This shaft takes torque from a gearbox to one wheel of an outdoor robot and carries that wheel. Datum: inner face of the inner bearing, z outward.

- Gearbox output: 17 mm bore with a 5 mm keyway, from z −35 to −5.
- 6204 bearings at z 0 to 14 and 37 to 51, inner rings pressed on.
- Wheel hub at z 51 to 83: 20.04 mm bore, which slides on, 6 mm keyway. It is clamped against the outer bearing through a 6 mm washer by an M12 lock nut, 14.4 mm high.
- A wheel cap closes the space at z 105.
- Torque 23 N m, peaks of 45. Wheel load 245 N at z 63; side force 200 N at 140 mm radius, reversing as the robot skids.
- The outer end stands in rain and road salt; the rest is sealed.
- 1,200 a year.

Wet at one end and ground at the bearings, the shaft can't rely on a coating. It is turned from heat-treated 420 stainless bar and passivated. Road salt can still pit this steel, so the hub's seat is greased before the hub goes on, and the outer end is waxed once the nut is tight.

From the gearbox outward it has a 16.96 mm stub that slides into the output, two 20.01 mm journals for a light press, and a 26 mm collar between them. The nut pulls hub and outer bearing against this collar. The hub's seat ends at z 82, 1 mm inside the hub, so the washer presses on the hub and not on the shaft. The M12 end stops at z 104; the 9 mm neck behind its thread limits how hard the nut may be drawn.

Bending is worst where the hub's keyway begins: 200 × 0.14 + 245 × 0.003 = 29 N m on about 640 mm³, or 45 MPa. At 45 N m the keyed stub sees about 52 MPa in torsion. Both are low for this steel. The keys are 20 mm long; the 5 mm one bears about 176 MPa at the peak, the highest of these figures.

CAD program (build123d, mm):

```python
"""Axle. z = 0 is the inner face of the inner bearing; stock is what the journals keep for grinding, 0 on the finished shaft."""

import math
from build123d import *

PLAY = 0.04  # taken off a spigot or shaft that slides into its seat
TIGHT_FIT = 0.01  # k6, added to a ground journal
LEAD_IN = -0.5  # bevel of bores and shaft ends
HUB_END_X = 238
CASE_END_X = 158
REDUCER_BORE = 17
SPIGOT_L = 3
WHEEL_BEARING = (20, 47, 14)
BEARING_SPAN = 51
AXLE_START_X = 124
AXLE_END_X = 259
AXLE_COLLAR = 26
DRIVE_KEY, DRIVE_KEY_X, HUB_KEY, HUB_KEY_X = (5, 20), 137, (6, 20), 225
INNER_BEARING_X = CASE_END_X - SPIGOT_L


def outline(points):
    """A face through (x, y) corners. A third number rounds that corner; a negative one bevels it."""
    corners, runs, edges = [Vector(*p[:2]) for p in points], [], []
    for k, (point, at) in enumerate(zip(points, corners)):
        back, on = (corners[k - 1] - at).normalized(), (corners[(k + 1) % len(corners)] - at).normalized()
        size, half = (*point, 0)[2], math.radians(back.get_angle(on)) / 2
        cut = size / math.tan(half) if size > 0 else -size
        crown = at + (back + on).normalized() * (size / math.sin(half) - size) if size > 0 else None
        runs.append((at + back * cut, crown, at + on * cut))
    for k, (start, crown, end) in enumerate(runs):
        if (start - runs[k - 1][2]).length > 1e-6:
            edges.append(Edge.make_line(runs[k - 1][2], start))
        if (end - start).length > 1e-6:
            edges.append(Edge.make_line(start, end) if crown is None else Edge.make_three_point_arc(start, crown, end))
    face = Face(Wire(edges))
    return face if face.normal_at().Z > 0 else -face


def turned(*points):
    """The half section of a round piece, from (diameter, z) corners."""
    return Plane.XZ * outline([(p[0] / 2, *p[1:]) for p in points])


def key_seat(radius, z, key):
    """The place of a parallel key on the +x side of a shaft: its underside, sunk by 0.6 of its height."""
    return Location(Plane((radius - 0.6 * key[0], 0, z), x_dir=(0, 0, 1), z_dir=(1, 0, 0)))


def slot(place, width, length, depth):
    with BuildSketch(Plane(place)) as sketch:
        SlotOverall(length, width)
    return sketch.sketch, depth


stock = 0

seat, width, stub = WHEEL_BEARING[0] + TIGHT_FIT + stock, WHEEL_BEARING[2], REDUCER_BORE - PLAY
start, shoulder, end = AXLE_START_X - INNER_BEARING_X, HUB_END_X - 1 - INNER_BEARING_X, AXLE_END_X - INNER_BEARING_X
with BuildPart() as axle:
    revolve(turned((0, start), (stub, start, -1), (stub, -2), (seat, -2, LEAD_IN), (seat, width), (AXLE_COLLAR, width, LEAD_IN),
                   (AXLE_COLLAR, BEARING_SPAN - width, LEAD_IN), (seat, BEARING_SPAN - width), (seat, shoulder, -1),
                   (9, shoulder), (9, shoulder + 3), (12, shoulder + 3), (12, end, -1), (0, end)))
    extrude(*slot(key_seat(REDUCER_BORE / 2, DRIVE_KEY_X - INNER_BEARING_X, DRIVE_KEY), *DRIVE_KEY, 5), mode=Mode.SUBTRACT)
    extrude(*slot(key_seat(WHEEL_BEARING[0] / 2, HUB_KEY_X - INNER_BEARING_X, HUB_KEY), *HUB_KEY, 5), mode=Mode.SUBTRACT)

result = axle.part
```
